A 5 W radio sits on the lid of our survey boat's equipment case, in full sun. It is potted and doesn't mind rain, but it must not cook. Design a cover that shades it, lets air through, and carries the radio's rod antenna above it.

Datum: the middle of the cover's seat; y runs aft. The finned radio is 32 mm wide, 152 long and 32 high, centred at y = -16. The lid has four 4 mm holes for screws from inside, at 18 mm to each side, y = -105 and 93. The lid's flat top ends at y = 100 and its edge at y = 116.

The antenna weighs 110 g and stands 267 mm high. It has an M16 stud, 10 mm long, and belongs at y = 99 on the centreline. A 20 m/s wind puts about 1.5 N on it. One a boat, 20 a year.

Shade and draught matter more here than a seal, so this is an open-bottomed hood with slots. Sintered PA12 makes slots, bosses and shell in one piece without tooling; the nylon itself is black. Bare, that is the wrong colour for a sunshade: under 1000 W/m² its 0.0126 m² of plan would take up about 12 W, over twice the radio's own 5 W. So the outside is painted white, in two-part polyurethane over a plastics primer. White takes up about a quarter of the sun, which cuts this to about 3 W. The antenna's hole is masked, as its stud has only 0.1 mm of room all round.

The hood is 50 by 252 mm at its foot and 40 high, narrowing upward, with a 3 mm wall. That leaves 5 mm above the fins. Its aft end overhangs the lid by 10 mm. Air enters there and through a notch 24 by 3 mm at the front, passes the fins, and leaves by nine slots 6 mm wide in each side. A tenth, at y = 92, is all but closed by the aft boss behind it.

Four bosses, 8 mm across, stand over the lid's holes and take tapping screws from inside the case, so no screw shows or can be undone outside. Their pilots are 2.7 mm and 12 deep. Dimples mark the hood's sides over the fore pair.

The antenna's stud passes a 16.2 mm hole in the roof, close to the aft bosses, which carry its sway down to the lid.

The part in CadQuery (millimetres):

```python
"""Radio housing."""

import cadquery as cq

SIDES = (1, -1)
SOCKET_HOLE = 16.2
RADIO_SIZE = (50, 252, 40)
ROD_Y = 99
RADIO_SLOTS, RADIO_SLOT_ZS = range(-16, 93, 12), (10, 21, 32)
RADIO_SCREWS = [(x, y) for x in (-18, 18) for y in (-105, 93)]

width, length, height = RADIO_SIZE
low, middle, high = RADIO_SLOT_ZS


def hood(inset):
    rings = [
        cq.Sketch()
        .rect(width - 2 * inset - w, length - 2 * inset - l)
        .vertices()
        .fillet(12 - inset)
        .reset()
        .moved(cq.Location((0, 0, z)))
        for z, w, l in ((0, 0, 0), (height - inset, 6, 14))
    ]
    solid = cq.Workplane("XY").placeSketch(*rings).loft(ruled=True)
    return solid.faces(">Z").edges().fillet(8 - inset)


# a sun shield, open below: air passes from the notch and the overhang over the radio's fins to the slots
housing = hood(0).cut(hood(3))

for y in RADIO_SLOTS:
    bottom = middle if y == RADIO_SLOTS[0] else low
    top = middle if y == RADIO_SLOTS[-1] else high
    housing = housing.cut(
        cq.Workplane("XY", origin=(0, y, bottom)).rect(2 * width, 6).extrude(top - bottom)
    )

housing = housing.cut(cq.Workplane("XY", origin=(0, 3 - length / 2, 0)).rect(24, 6).extrude(3))

housing = housing.union(cq.Workplane("XY").pushPoints(RADIO_SCREWS).circle(4).extrude(height - 4))
housing = housing.cut(cq.Workplane("XY").pushPoints(RADIO_SCREWS).circle(1.35).extrude(12))

# dimples over the fore bosses
housing = housing.cut(
    cq.Workplane("XY", origin=(0, 0, 30))
    .pushPoints([(side * (width / 2 - 1.5), RADIO_SCREWS[0][1]) for side in SIDES])
    .circle(3.5)
    .extrude(height)
)

housing = housing.cut(
    cq.Workplane("XY", origin=(0, ROD_Y, height)).circle(SOCKET_HOLE / 2).extrude(-4)
)

result = housing  # black PA12, painted white outside against the sun; the antenna's hole is masked
```
